To change a battery at sea, someone with cold, wet hands pulls the sealed end out of its tube against two greased O-rings. Design the grip, for a pull of up to 150 N. It sits on the flat end cap, 102 mm across, under two opposite M3 screws on a 94 mm circle. Fittings with 16 mm brims stand on both sides of the line between those screws, their centres 18 mm from it; they are up to 20 mm high, and leads run straight out of two of them. Nothing may reach more than 54 mm from the cap's centre, as another housing lies just beyond. Seawater and deck use; 80 a year.

Between the fittings' brims there is a free lane 20 mm wide, so the handle is a 16 mm strip standing along it with 2 mm to spare each side. I cut it from 3 mm 5052 and bend it to a hat section, which needs no welding, and anodise it.

Inside, it is 68 mm long and 35 mm high, enough for three fingers. With 150 N in the middle of a 71 mm span, the moment is at most 2.7 N m. The strip's section modulus is 16 x 3² / 6 = 24 mm³, less 1 mm³ for its rounded edges, so it sees about 116 MPa, under a yield near 160. In 2 mm sheet it would be over 250 MPa and would bend.

The feet end 53 mm from the centre, inside the limit, and keep a flat seat round each 3.4 mm hole. Using the cap's own screws adds no new hole to a sealed part.

Square edges on the strip can cut cold, wet fingers at 150 N. So all its edges but those of the screw holes are rounded to a 1 mm radius, inside the grip, where the fingers pull, as well as outside, ahead of anodising. That takes a little off the section and brings the stress from 111 to about 116 MPa, still under the yield.

CAD program (build123d, mm):

```python
"""Battery handle. Under two of the rear cap's screws: it draws the rear end out of the battery tube."""

from math import cos, radians, sin
from build123d import *

CLEAR = {2: 2.4, 2.5: 2.9, 3: 3.4, 4: 4.5, 5: 5.5, 6: 6.6, 8: 9}
SKIM = 1.5
BATTERY_BORE = 79
BATTERY_FLANGE = dict(bore=BATTERY_BORE + SKIM, od=102, circle=94, inside=63, face_ring=70)
HANDLE_T, HANDLE_W, HANDLE_HALF, HANDLE_FOOT, HANDLE_H, HANDLE_EDGE_R = 3, 16, 34, 53, 38, 1
DOWN = (Align.CENTER, Align.CENTER, Align.MAX)


def circle_of(count, diameter, start=0):
    return [(diameter / 2 * cos(radians(start + 360 * i / count)), diameter / 2 * sin(radians(start + 360 * i / count))) for i in range(count)]


def both_sides(half):
    """An outline that is symmetric about x = 0, from its right half."""
    return half + [(-x, *rest) for x, *rest in reversed(half) if x]


def outline(corners, plane=Plane.XY):
    """A sketch from corners (x, y) or (x, y, radius)."""
    turn = sum(a[0] * b[1] - a[1] * b[0] for a, b in zip(corners, corners[1:] + corners[:1]))
    with BuildSketch() as sketch:
        Polygon(*[c[:2] for c in (corners if turn > 0 else corners[::-1])], align=None)
        for x, y, r in (c for c in corners if len(c) > 2 and c[2]):
            fillet(sketch.vertices().sort_by_distance((x, y, 0))[0], r)
    return plane * sketch.sketch


def holes(diameter, depth, places, z=0):
    """Holes that run down from each place: a point (x, y) at height z, or a Location."""
    with Locations(*[p if isinstance(p, Location) else (*p, z) for p in places]):
        Cylinder(diameter / 2, depth, align=DOWN, mode=Mode.SUBTRACT)


def hat_section(t, wall, foot, high):
    """A strip of thickness t whose feet stand on z = 0; wall and foot are measured from its middle."""
    return outline(both_sides([(wall + t, high, 2 * t), (wall + t, t, t), (foot, t), (foot, 0), (wall, 0, 2 * t), (wall, high - t, t)]), Plane.XZ)


with BuildPart() as handle:
    extrude(hat_section(HANDLE_T, HANDLE_HALF, HANDLE_FOOT, HANDLE_H), HANDLE_W / 2, both=True)
    # Rounded for cold, wet fingers: the strip's long edges and its ends, but not the smooth lines where the bends begin
    fillet([e for e in handle.edges() if abs(e.center().Y) > 1 or abs(e.center().X) > HANDLE_FOOT - 1], HANDLE_EDGE_R)
    holes(CLEAR[3], HANDLE_T, circle_of(2, BATTERY_FLANGE["circle"]), HANDLE_T)

result = handle.part
```
